- Rail above the upper tube of a pool cleaner. A weight slides along it and turns the cleaner back down from the waterline.
- Datum: z along the tubes, x upward from the plane midway between them. The tube's top is at x = 40.
- Each end enters a closed sleeve at x = 46, 12.4 x 4.8 mm at its tight end. The lower runs from its mouth at z = 136.3 down to 107.7, the upper from 530 up to 550.3. Each has a square face at its far end.
- The weight is an egg, 80 long and 49 across, of two halves welded together round the rail. It rides on a mouth of 15.6 x 5.4 mm at each end; between them its way is 8.8 mm high. It must travel at least 220 mm and never touch the tube.
- It is fitted after both sleeves are fixed, and must come out again without tools.
- Owners lift the flooded cleaner by it: 22 N.
- Sun and chlorine; 50,000 a year.

Both sleeves are fixed before the rail goes in, so it has to bend: one end enters, then it is bowed to reach the other. PP takes that, and its snap ends survive repeated use. It must be a UV-stabilised grade, as plain PP turns brittle in the sun.

The egg needs 24.5 mm below the rail, but the sleeves lie only 6 mm above the tube. The strap therefore rises on a shoulder at each end into one even bow of 600 mm radius, with its crown at x = 84.  Square stops under the bow end the travel at 248 mm, where the egg still clears the tube by 4.6 mm.

The section is 15 by 4.4 mm, thinner at the edges for draft. Each end is a tongue slit into two prongs, whose barbs reach 1.2 mm out behind the sleeve's far face. Pinched together, they come out.

It is injection moulded in its bowed shape, parted along the middle. The slit in each tongue needs a slide, which draws toward the side of the tubes.

CAD program (CadQuery, mm):

```python
"""Upper strap."""

import cadquery as cq
from math import cos, radians, sin, sqrt, tan

DRAFT, BORE_DRAFT = 1, 0.6
PLAY = 0.2  # a side, between mouldings
LEAD_IN = 0.6
RIB = 2.6
BODY_MOUTH, HEAD_MOUTH = 142, 530
BODY_BARS = (135, 122, 109)
STRAP_W, STRAP_T, STRAP_EDGE, STRAP_V = 15, 4.4, 3.6, 46
TONGUE_W, PRONG_W, PRONG_L, BARB, BARB_L = 12, 3.5, 18, 1.2, 6
BOW_TOP, BOW_R, BOW_END = 84, 600, 16.1
BOW_RISE = (42, 50)  # slopes of its shoulders, at the lower and at the upper sleeve
HEAD_BARS = (RIB / 2, 10, 19)
EGG_L = 80
EGG_SWING = 11.9  # each way from the middle of the strap's bow: 248 mm in all
STOP_L, STOP_H, STOP_W = 3, 3, 10
BOTH = (-1, 1)
BOW_U = (BODY_MOUTH + HEAD_MOUTH) / 2
EGG_R = sqrt(BOW_R**2 - (EGG_L / 2 - 3) ** 2)  # it rides on its two mouths


def run(depth, angle=BORE_DRAFT):
    """What a draft gains over a depth."""
    return depth * tan(radians(angle))


def diamond(thick, reach):
    edge = thick / 2 - run(reach)
    return [(-reach, -edge), (0, -thick / 2), (reach, -edge), (reach, edge), (0, thick / 2), (-reach, edge)]


def strap_section():
    """Across a strap: x is its thickness."""
    points = [
        (-STRAP_EDGE / 2, -STRAP_W / 2),
        (STRAP_EDGE / 2, -STRAP_W / 2),
        (STRAP_T / 2, 0),
        (STRAP_EDGE / 2, STRAP_W / 2),
        (-STRAP_EDGE / 2, STRAP_W / 2),
        (-STRAP_T / 2, 0),
    ]
    return cq.Sketch().polygon(points + points[:1]).vertices("<Y or >Y").fillet(1.3).reset()


def tongue_slit(reach, length=PRONG_L, width=TONGUE_W - 2 * PRONG_W):
    """The gap between a tongue's prongs, wider toward -X."""
    return (
        cq.Workplane("YZ", origin=(-STRAP_T, 0, 0))
        .center(0, reach)
        .slot2D(2 * length, width + 2 * run(STRAP_T, DRAFT), 90)
        .extrude(2 * STRAP_T, taper=DRAFT)
    )


def tongue(reach):
    """A strap's locking end along +Z: two prongs whose barbs catch behind the sleeve's far face at reach, and let go when pinched."""
    half, tip, catch = TONGUE_W / 2, TONGUE_W / 2 + PLAY + BARB, reach + 0.05
    edge = [(half, -1), (half, catch), (tip, catch), (tip, catch + 1.5), (half - LEAD_IN, catch + BARB_L)]
    outline = (
        cq.Workplane("YZ")
        .polyline(edge + [(-y, z) for y, z in edge[::-1]])
        .close()
        .extrude(STRAP_T, both=True)
    )
    sections = [
        cq.Wire.makePolygon([cq.Vector(x, y, z) for y, x in diamond(thick, tip + 1)], close=True)
        for z, thick in (
            (-1, STRAP_T - PLAY),
            (catch + BARB_L / 2, STRAP_T - PLAY),
            (catch + BARB_L, STRAP_T - PLAY - 2 * LEAD_IN),
        )
    ]
    thickness = cq.Workplane(obj=cq.Solid.makeLoft(sections, True))
    return outline.intersect(thickness).cut(tongue_slit(reach))


HEAD_REACH, STRAP_START = PLAY + max(HEAD_BARS) + RIB / 2, max(BODY_BARS) + RIB / 2 + PLAY


def make_upper_strap():
    """The dive weight's rail: a flat bow on a shoulder at each sleeve, which keeps the weight 4.5 mm off the tube. Z is along the tubes."""
    drop = BOW_TOP - BOW_R * (1 - cos(radians(BOW_END))) - STRAP_V
    bow_end = radians(BOW_END)
    shoulders = []
    for way, slope in zip(BOTH, BOW_RISE):
        rise = radians(slope)
        r = drop / (1 + cos(bow_end) - 2 * cos(rise))
        bow = BOW_U + way * BOW_R * sin(bow_end)
        shoulder = bow + way * r * (sin(rise) - sin(bow_end))
        root = shoulder + way * r * sin(rise)
        shoulders.append([(root, STRAP_V), (shoulder, STRAP_V + r * (1 - cos(rise))), (bow, STRAP_V + drop)])
    lower, upper = shoulders

    path = cq.Workplane("ZX").moveTo(STRAP_START, STRAP_V).lineTo(*lower[0])
    for point in lower[1:] + upper[::-1]:
        path = path.tangentArcPoint(point, relative=False)
    path = path.lineTo(HEAD_MOUTH - PLAY, STRAP_V).wire()

    part = (
        cq.Workplane("XY", origin=(STRAP_V, 0, STRAP_START))
        .placeSketch(strap_section())
        .sweep(path.val(), transition="transformed")
    )

    lower_tongue = tongue(STRAP_START - min(BODY_BARS) + RIB / 2).rotate((0, 0, 0), (1, 0, 0), 180)
    part = part.union(lower_tongue.translate((STRAP_V, 0, STRAP_START)))
    part = part.union(tongue(HEAD_REACH).translate((STRAP_V, 0, HEAD_MOUTH - PLAY)))

    # A square stop under each end keeps the weight from wedging between strap and tube
    for end in BOTH:
        weight = cq.Location((BOW_TOP - BOW_R, 0, BOW_U), (0, 90 + end * EGG_SWING, 0)) * cq.Location((0, 0, EGG_R))
        place = weight * cq.Location(
            (end * (EGG_L / 2 - PLAY + STOP_L / 2), 0, -STRAP_T / 2 - STOP_H / 2 + 0.5), (90, 0, 0)
        )
        stop = cq.Workplane(cq.Plane(place)).rect(STOP_L, STOP_H + 1).extrude(STOP_W / 2, both=True, taper=BORE_DRAFT)
        part = part.union(stop)
    return part


result = make_upper_strap()
```
